A servo motor hangs on its machine by this piece, which also carries the front shaft bearing and the oil seal. Stations are from the mounting face, forward positive; angles seen from the front.

- Machine: 130 mm square face, 110 H7 recess for a pilot 6 mm high, four M8 screws on a 145 mm circle at 45°.
- Bearing 30 × 62 × 16, from -20 to -4, fitted from behind. A retaining ring presses on it, with M3 screws on a 71 mm circle at 45°.
- A circlip 38.6 mm across its lugs goes on the shaft at -4 from the front, before the 30 × 47 × 7 seal.
- Motor housing: joint face at -13.5, bore 119 H7. M6 bolts arrive from behind on a 133 mm circle, from -30° every 90°; a 3 mm dowel stands out 3 mm at radius 64, -35.5°.
- Bearing load 737 N across, 98 N along; torque 13.8 N m.
- Oil in front must not enter the motor.
- Yearly need: 12,000.

The shape is a plate with a hub, ears and many pockets, and 12,000 a year pay for a die. I cast it in A380 and turn both sides, which gives bearing seat, seal seat, pilot and spigot their fits.

Metal goes where load passes. The corner plate is 4.5 mm, with ears 12 mm thick under the M8 screws. Eight ribs, 3.6 mm thick at the root, tie the bearing hub to the rim. Pockets 8.5 mm deep in the mounting face thin the heavy corners, and a dish in the pilot leaves a 3 mm web behind it.

The bearing stops on a shoulder at -4. Ahead of it the bore is 43 mm, so the circlip passes through. The hub ends 0.15 mm short of the bearing's rear face, so the retaining ring meets the bearing first. Its M3 threads are blind, 7 mm deep, so oil finds no way round the seal. The rear spigot carries an O-ring groove.

The part in build123d (millimetres):

```python
"""Front flange."""

from functools import cache
from math import cos, radians, sin, sqrt, tan
from build123d import *

STOCK = 0.5
DRAFT, CORE_DRAFT = 1, 2
LEAD_IN = 0.5
PITCH = {3: 0.5, 4: 0.7, 5: 0.8, 6: 1}
GROOVE_W = 2
GROOVE_DEEP = 1.15
FRAME = 130
AXIS_Z = HALF = FRAME / 2
SIDE_HALF, RECESS, EDGE_R = 39, (50.3, 40.3), 1  # the recess clears the 16 mm washer of an M8 screw
SIDES = (0, 90, 180, 270)
BOLT_R = 66.5
BOLT_ANGLE = -30
DOWEL_R = 64
DOWEL_ANGLE = -35.5
DOWEL_SLIP = 3.2
DOWEL_HOLE = 3.5
SPIGOT_L, GROOVE_FROM, FRONT_SPIGOT_D = 5.5, 1.5, 119
REGISTER_PLAY = 0.02
PILOT_D, PILOT_H, MOUNT_PCD, MOUNT_HOLE = 110, 6, 145, 9
FLANGE_T, FLANGE_PLATE, FLANGE_CORNER = 13.5, 4.5, 23
EAR_T, EAR_R, EAR_ROOT, EAR_BLEND = 12, 10, 20, 2.5
FLANGE_FLOOR, FLANGE_HUB_R, FLANGE_ROOM_R, FLANGE_RIB = 0, 35.4, 56.3, 3.6
CORED_R, CORED_Y, CORED_WALL, CORED_DEEP = 58.5, (8, 27, 33), 3, 8.5  # pockets in the rim's heavy corners
EAR_POCKET = (11.4, 5, 130)  # radius about the mounting hole, width, angle
DISH_R, DISH_AT = (27, 51), 3  # the pilot's face is sunk between seal and rim
SEAL = (30, 47, 7)
SEAL_DEEP, SEAL_LIP_D, RELIEF_D = 7.3, 43, 55
FRONT_BEARING = (30, 62, 16)
FRONT_BEARING_AT = -20
CLAMP_R = 35.5
CLAMP_LOBE = 5
CLAMP_NIP = 0.15
CLAMP_TAP = 7
TUBE_R = 63
LOW = (Align.CENTER, Align.CENTER, Align.MIN)


def turned(point, angle):
    c, s = cos(radians(angle)), sin(radians(angle))
    return (point[0] * c - point[1] * s, point[0] * s + point[1] * c)


def polar(r, angle):
    return turned((r, 0), angle)


def ring_of(r, count, first=0):
    return [polar(r, first + k * 360 / count) for k in range(count)]


def lean(length, angle=DRAFT):
    return length * tan(radians(angle))


BOLTS = ring_of(BOLT_R, 4, BOLT_ANGLE)
DOWEL = polar(DOWEL_R, DOWEL_ANGLE)
MOUNT_HOLES = ring_of(MOUNT_PCD / 2, 4, 45)
CLAMP_SCREWS = ring_of(CLAMP_R, 4, 45)


def half_section(points, radius=0, rounded=()):
    """A closed outline of (radius, z) to revolve; the corners listed by number are rounded."""
    with BuildSketch(Plane.XZ) as section:
        Polygon(*points, align=None)
        if rounded:
            fillet([section.vertices().sort_by_distance((*points[k], 0))[0] for k in rounded], radius)
    return section.sketch


def tapped_hole(d, depth, way=-1):
    """A blind thread from z = 0, drilled three pitches deeper."""
    core, drilled = (d - PITCH[d]) / 2, depth + 3 * PITCH[d]
    steps = [(0, 0), (d / 2, 0), (d / 2, depth), (core, depth), (core, drilled), (0, drilled + lean(core, 20))]
    with BuildPart() as hole:
        revolve(half_section([(r, way * z) for r, z in steps]), Axis.Z)
    return hole.part


def frame_outline(z=0):
    """The square with its four corner recesses."""
    quarter = [(HALF, -SIDE_HALF), (HALF, SIDE_HALF), RECESS, RECESS[::-1]]
    with BuildSketch(Plane.XY.offset(z)) as outline:
        Polygon(*[turned(p, side) for side in SIDES for p in quarter], align=None)
        fillet(outline.vertices(), EDGE_R)
    return outline.sketch


def spigot_line(d, face, way):
    """From the joint face over the O-ring groove to the spigot's chamfered end, as (radius, z)."""
    r, floor, far = (d - REGISTER_PLAY) / 2, d / 2 - GROOVE_DEEP, GROOVE_FROM + GROOVE_W
    steps = [(FRAME, 0), (r, 0), (r, GROOVE_FROM), (floor, GROOVE_FROM), (floor, far), (r, far), (r, SPIGOT_L - LEAD_IN), (r - 2 * LEAD_IN, SPIGOT_L + LEAD_IN), (FRAME, SPIGOT_L + LEAD_IN)]
    return [(x, face + way * z) for x, z in steps]


def flange_pockets():
    """Two in each side of the mounting face, one short of the bolt, and one at the root of each ear"""
    start, short, long = CORED_Y
    with BuildSketch() as pair:
        for near, far in ((start, long), (-short, -start)):
            Polygon((sqrt(CORED_R**2 - near**2), near), (HALF - CORED_WALL, near), (HALF - CORED_WALL, far), (sqrt(CORED_R**2 - far**2), far), align=None)
        fillet(pair.vertices(), 1.6)
        with BuildLine(mode=Mode.PRIVATE):
            round_bolt = CenterArc(MOUNT_HOLES[0], EAR_POCKET[0], 225 - EAR_POCKET[2] / 2, EAR_POCKET[2])
        SlotArc(round_bolt, EAR_POCKET[1])
    with BuildPart() as pockets:
        with BuildSketch(Plane.XY.offset(STOCK)), PolarLocations(0, 4):
            add(pair.sketch)
        extrude(amount=-CORED_DEEP - STOCK, taper=2 * CORE_DRAFT)
    return pockets.part


@cache
def flange_casting():
    back, hub_end, face = -FLANGE_T - SPIGOT_L, FRONT_BEARING_AT - STOCK, PILOT_H + STOCK
    shoulder, seal_floor = FRONT_BEARING_AT + FRONT_BEARING[2] - STOCK, PILOT_H - SEAL_DEEP + STOCK
    with BuildPart() as casting:
        with BuildSketch(Plane.XY.offset(STOCK)):
            RectangleRounded(FRAME, FRAME, FLANGE_CORNER)
        extrude(amount=-FLANGE_PLATE - STOCK, taper=DRAFT)
        extrude(frame_outline(STOCK), amount=-FLANGE_T - 2 * STOCK, taper=DRAFT)
        for side in SIDES:  # ears under the mounting bolts
            with BuildSketch(Plane.XY.offset(-1).rotated((0, 0, side + 45))) as ear:
                nose = MOUNT_PCD / 2 + EAR_R * 1.5
                Polygon((TUBE_R - 2, -EAR_ROOT - 4), (nose, 0), (TUBE_R - 2, EAR_ROOT + 4), align=None)
                fillet(ear.vertices().sort_by(Axis.X)[-1], EAR_R + 1)
            extrude(amount=1 - EAR_T, taper=DRAFT)
        roots = casting.edges().filter_by(lambda e: e.is_interior and abs(e.center().Z + (FLANGE_PLATE + EAR_T) / 2) < 0.5)
        fillet(roots, EAR_BLEND)
        Cone(PILOT_D / 2 + STOCK + 0.2, PILOT_D / 2 + STOCK, face, align=LOW)
        with Locations((0, 0, back)):
            Cone(FRONT_SPIGOT_D / 2 + STOCK, FRONT_SPIGOT_D / 2 + STOCK + 0.2, SPIGOT_L, align=LOW)
        # the room between bearing hub and rim, with its ribs and screw bosses
        step_r, step_z = PILOT_D / 2 - 3.5, -4
        with Locations((0, 0, hub_end)):
            Cylinder(FLANGE_HUB_R + 1, back - hub_end, align=LOW)
        room = [(FLANGE_HUB_R, hub_end), (FLANGE_ROOM_R, hub_end), (FLANGE_ROOM_R - 0.6, step_z), (step_r, step_z), (step_r - 0.3, FLANGE_FLOOR), (FLANGE_HUB_R + 0.8, FLANGE_FLOOR)]
        revolve(half_section(room, 1.5, (2, 3, 4, 5)), Axis.Z, mode=Mode.SUBTRACT)
        with Locations((0, 0, hub_end)), Locations(*CLAMP_SCREWS):
            Cone(3.7, 4.2, FLANGE_FLOOR - hub_end, align=LOW)
        for angle in range(0, 180, 45):
            with BuildSketch(Plane.XY.offset(FLANGE_FLOOR)):
                Rectangle(2 * FLANGE_ROOM_R + 2, FLANGE_RIB, rotation=angle + 22.5)
            extrude(amount=-FLANGE_T, taper=CORE_DRAFT)
        dish = [(DISH_R[0], face), (DISH_R[0] + 1, DISH_AT), (DISH_R[1] - 1, DISH_AT), (DISH_R[1], face)]
        revolve(half_section(dish, 1.5, (1, 2)), Axis.Z, mode=Mode.SUBTRACT)
        seat, seal, lip = FRONT_BEARING[1] / 2 - STOCK, SEAL[1] / 2 - STOCK, SEAL_LIP_D / 2 - STOCK
        relief = [(RELIEF_D / 2 - STOCK, shoulder), (RELIEF_D / 2 - 2 * STOCK, shoulder + 1), (lip, shoulder + 1)]
        bore = [(0, hub_end), (seat + 0.2, hub_end), (seat - 0.3, shoulder), *relief, (lip - 0.2, seal_floor), (seal - 0.2, seal_floor), (seal + 0.1, face), (0, face)]
        revolve(half_section(bore), Axis.Z, mode=Mode.SUBTRACT)
        with Locations((0, 0, -EAR_T)), Locations(*MOUNT_HOLES):
            Cone(MOUNT_HOLE / 2 - 0.3, MOUNT_HOLE / 2 - 0.8, EAR_T + STOCK, align=LOW, mode=Mode.SUBTRACT)
        with Locations((0, 0, -FLANGE_T - STOCK)), Locations(*BOLTS):
            Cone(2.2, 1.6, FLANGE_T + 2 * STOCK, align=LOW, mode=Mode.SUBTRACT)
        add(flange_pockets(), mode=Mode.SUBTRACT)
    return casting.part


def flange_bore():
    """Bearing seat, relief, lip and seal seat from the rear, as (radius, z)"""
    seat, seal, hub_end = FRONT_BEARING[1] / 2, SEAL[1] / 2, FRONT_BEARING_AT + CLAMP_NIP
    shoulder, seal_floor = FRONT_BEARING_AT + FRONT_BEARING[2], PILOT_H - SEAL_DEEP
    return [
        (seat + LEAD_IN, hub_end), (seat, hub_end + LEAD_IN), (seat, shoulder), (RELIEF_D / 2, shoulder), (RELIEF_D / 2, shoulder + 1),
        (SEAL_LIP_D / 2, shoulder + 1), (SEAL_LIP_D / 2, seal_floor), (seal, seal_floor), (seal, PILOT_H - 1), (seal + 0.35, PILOT_H),
    ]


bore, pilot = flange_bore(), PILOT_D / 2 - 0.01
hub_end, clear = bore[0][1], CLAMP_R + 2 * CLAMP_LOBE
with BuildPart() as flange:
    add(flange_casting())
    front = [(pilot - LEAD_IN, PILOT_H), (pilot, PILOT_H - LEAD_IN), (pilot, 0), (FRAME, 0), (FRAME, PILOT_H + 2), (0, PILOT_H + 2)]
    revolve(half_section([(0, hub_end - 2), (clear, hub_end - 2), (clear, hub_end), *bore, *front]), Axis.Z, mode=Mode.SUBTRACT)
    revolve(half_section(spigot_line(FRONT_SPIGOT_D, -FLANGE_T, -1)), Axis.Z, mode=Mode.SUBTRACT)
    with Locations(*MOUNT_HOLES):
        Hole(MOUNT_HOLE / 2)
    with Locations(*BOLTS):
        Hole(6 / 2)
    with Locations((0, 0, hub_end)), Locations(*CLAMP_SCREWS):
        add(tapped_hole(3, CLAMP_TAP, 1), mode=Mode.SUBTRACT)
    with Locations((*DOWEL, -FLANGE_T)):
        Cylinder(DOWEL_SLIP / 2, DOWEL_HOLE, align=LOW, mode=Mode.SUBTRACT)

result = flange.part
```
